The shoulder yoke of an exoskeleton draws the wearer's upper body back with up to 200 N, and its padding must spread that over both shoulders. The yoke starts flat on a back plate, runs up behind the neck, parts into two bands and ends in front of the chest. A cloth face on the outside takes the pull. A metal plate 28 mm high and 74 mm wide, its middle 23 mm above the foot, clamps that cloth hard against the back plate. Beside it, 31 mm above the foot, four screw heads stand 2.4 mm out of the back plate, 42.5 and 70.5 mm to either side of the middle. The bands' middles lie 125 mm to either side. The pad is worn over work clothes for whole shifts, with sweat, by people of different build. 500 a year.

The cloth carries the tension, so the pad only has to be soft and keep its shape. It is one piece of 10 mm foam, about 590 mm long from foot to tips. One piece leaves no seam on the shoulders.

Each band is 60 mm wide. On the straight run down the chest, about 150 mm long, 100 N a side gives roughly 11 kPa. Behind the shoulders the pad is wider, and the neck opening starts about 160 mm along from the foot.

Foam under the clamping plate would creep, and its screws would work loose. The pad therefore has a window there, 0.8 mm larger than the plate all round, and the plate bears on cloth alone. The foam beside the window gives way to the four screw heads, and 7.6 mm of it stay over them.

The outline is cut flat on a steel-rule die. The foam is then formed hot with its cloth to the curve over the shoulder, so that it does not spring open when put on.

The model, in FreeCAD:

```python
"""Yoke pad. x runs to the rear, y up and z to the wearer's left; the middle of its foot lies at x = 130.3, y = -34."""

import FreeCAD as App
import Part
from FreeCAD import Vector
from math import asin, atan2, cos, degrees, hypot, pi, sin, tan

WALL = 2
BACK_X, BACK_Z = 150, 720
BACK_FLOOR = -12.2  # inside of the back plate, from BACK_X
YOKE_PLATE, YOKE_PLATE_X = (28, 74, 6), -11  # high, wide, corner; it clamps the yoke's cloth to the back plate
PAD_T, FACE_T = 10, 0.5  # foam, and the cloth that is laminated on its outside: 1680 den nylon, which carries the pull, 3 N a mm at most
YOKE_Y, YOKE_W = 125, 60
PAD_OUT = PAD_T / 2 + FACE_T  # from the middle of the foam to the outside
YOKE_X = BACK_X + BACK_FLOOR - WALL - PAD_OUT
YOKE_PATH = [(YOKE_X, 686, 0), (YOKE_X - 124, 724, 124), (-12, 781, 82), (-55, 636, 70), (-115, 580, 0)]
YOKE_EDGE = [(0, 55), (6, 108, 36), (100, 113, 200), (260, 144, 300), (330, YOKE_Y + YOKE_W / 2, 300)]  # along the yoke, from the middle
YOKE_NECK = [(158, 2), (163, 55, 45), (260, 86, 200), (330, YOKE_Y - YOKE_W / 2, 300)]


def rectangle(length, width, corner=0, x=0, y=0):
    return [(x + a * length / 2, y + b * width / 2, corner) for a, b in ((-1, -1), (1, -1), (1, 1), (-1, 1))]


def flipped(points):
    return [(p[0], -p[1], *p[2:]) for p in points]


def rounded(points, closed=True):
    """Lines and arcs through the corners (x, y) or (x, y, radius)."""
    spots, runs = [Vector(p[0], p[1], 0) for p in points], []
    for k, p in enumerate(points):
        here = spots[k]
        if len(p) < 3 or not p[2]:
            runs.append([here])
            continue
        u, v = (spots[k - 1] - here).normalize(), (spots[(k + 1) % len(spots)] - here).normalize()
        half = u.getAngle(v) / 2
        runs.append([here + u * (p[2] / tan(half)), here + (u + v).normalize() * (p[2] / sin(half) - p[2]), here + v * (p[2] / tan(half))])
    curves = []
    for k, run in enumerate(runs):
        if len(run) == 3:
            curves.append(Part.Arc(*run))
        following = runs[(k + 1) % len(runs)][0]
        if (closed or k + 1 < len(runs)) and (following - run[-1]).Length > 1e-6:
            curves.append(Part.LineSegment(run[-1], following))
    return curves


def prism(points, z0, z1, placement):
    """The outline at z0, drawn to z1."""
    face = Part.Face(Part.Wire([curve.toShape() for curve in rounded(points)]))
    solid = face.translated(Vector(0, 0, z0)).extrude(Vector(0, 0, z1 - z0))
    return solid.transformed(placement.toMatrix())


def course(*circles):
    """Legs (x, y, heading, length, radius) of a line that runs round the circles (x, y, radius; + turns left, 0 is an end)."""
    legs = []
    for (x0, y0, r0), (x1, y1, r1) in zip(circles, circles[1:]):
        span = hypot(x1 - x0, y1 - y0)
        heading = atan2(y1 - y0, x1 - x0) - asin((r1 - r0) / span)
        if legs:
            x, y, before = leg_end(legs[-1])
            legs.append((x, y, before, abs(r0) * ((heading - before) * (1 if r0 > 0 else -1) % (2 * pi)), r0))
        legs.append((x0 + r0 * sin(heading), y0 - r0 * cos(heading), heading, (span**2 - (r1 - r0) ** 2) ** 0.5, 0))
    return legs


def leg_end(leg, length=None):
    x, y, heading, full, r = leg
    length = full if length is None else length
    if not r:
        return x + length * cos(heading), y + length * sin(heading), heading
    after = heading + length / r
    return x + r * (sin(after) - sin(heading)), y - r * (cos(after) - cos(heading)), after


def length_of(legs):
    return sum(leg[3] for leg in legs)


def station(legs, s, left=0, z=0):
    """The placement that touches a course at a distance along it: x ahead, z to the left."""
    for leg in legs:
        if s <= leg[3] or leg is legs[-1]:
            x, y, heading = leg_end(leg, s)
            ahead, across = Vector(cos(heading), sin(heading), 0), Vector(-sin(heading), cos(heading), 0)
            return App.Placement(Vector(x, y, z) + across * left, App.Rotation(ahead, Vector(0, 0, -1), across, "ZXY"))
        s -= leg[3]


def swept(section, legs):
    """A section (to the left, z) drawn along a course."""
    solids = []
    for x, y, heading, length, r in legs:
        start, across = Vector(x, y, 0), Vector(-sin(heading), cos(heading), 0)
        corners = [start + across * p[0] + Vector(0, 0, p[1]) for p in section]
        face = Part.Face(Part.makePolygon(corners + corners[:1]))
        if r:
            solids.append(face.revolve(start + across * r, Vector(0, 0, 1 if r > 0 else -1), degrees(length / abs(r))))
        else:
            solids.append(face.extrude(Vector(cos(heading), sin(heading), 0) * length))
    return solids[0].multiFuse(solids[1:]).removeSplitter()


def offcut(legs, edge, thickness, beyond=None):
    """What is cut from a curved pad between an edge (distance along it, z) and z = beyond, or the edge's mirror image."""
    faces, ends = [], []
    for run in rounded(edge, closed=False):
        count = 3 + int(run.length() / 12)
        first, last = run.FirstParameter, run.LastParameter
        spots = [run.value(first + (last - first) * k / count) for k in range(count + 1)]
        rails = []
        for side, outer in ((1, False), (-1, False), (-1, True), (1, True)):
            heights = [(-p.y if beyond is None else beyond) if outer else p.y for p in spots]
            rails.append([station(legs, p.x, side * (thickness / 2 + 1), z).Base for p, z in zip(spots, heights)])
        curves = []
        for rail in rails:
            curve = Part.BSplineCurve()
            curve.interpolate(Points=rail, Parameters=[float(k) for k in range(count + 1)])
            curves.append(curve)
        faces += [a.makeRuledSurface(b).toShape() for a, b in zip(curves, curves[1:] + curves[:1])]
        ends += [[rail[k] for rail in rails] for k in (0, -1)]
    faces += [Part.Face(Part.makePolygon(corners + corners[:1])) for corners in (ends[0], ends[-1])]
    skin = Part.Compound(faces)
    skin.sewShape()
    return Part.makeSolid(skin.Shells[0])


def window_for(long, wide, corner):
    return rectangle(long + 1.6, wide + 1.6, corner + 0.8)


YOKE = course(*[(x, z - BACK_Z, r) for x, z, r in YOKE_PATH])
YOKE_L = length_of(YOKE)
YOKE_OUTER = [(-0.5, YOKE_EDGE[0][1])] + YOKE_EDGE[1:] + [(YOKE_L - 0.5, YOKE_Y + YOKE_W / 2, 22), (YOKE_L + 0.5, YOKE_Y + 2)]
YOKE_INNER = YOKE_NECK + [(YOKE_L - 0.5, YOKE_Y - YOKE_W / 2, 22), (YOKE_L + 0.5, YOKE_Y - 2)]

half = YOKE_Y + YOKE_W / 2 + 2
layer = swept(rectangle(PAD_T, 2 * half), YOKE)
for edge, beyond in ((YOKE_OUTER, half + 20), (flipped(YOKE_OUTER), -half - 20), (YOKE_INNER, None)):
    layer = layer.cut(offcut(YOKE, edge, 2 * PAD_OUT, beyond))
layer = layer.cut(prism(window_for(*YOKE_PLATE), -PAD_T, PAD_T, station(YOKE, BACK_Z + YOKE_PLATE_X - YOKE_PATH[0][1])))

result = layer
Part.show(result)
```
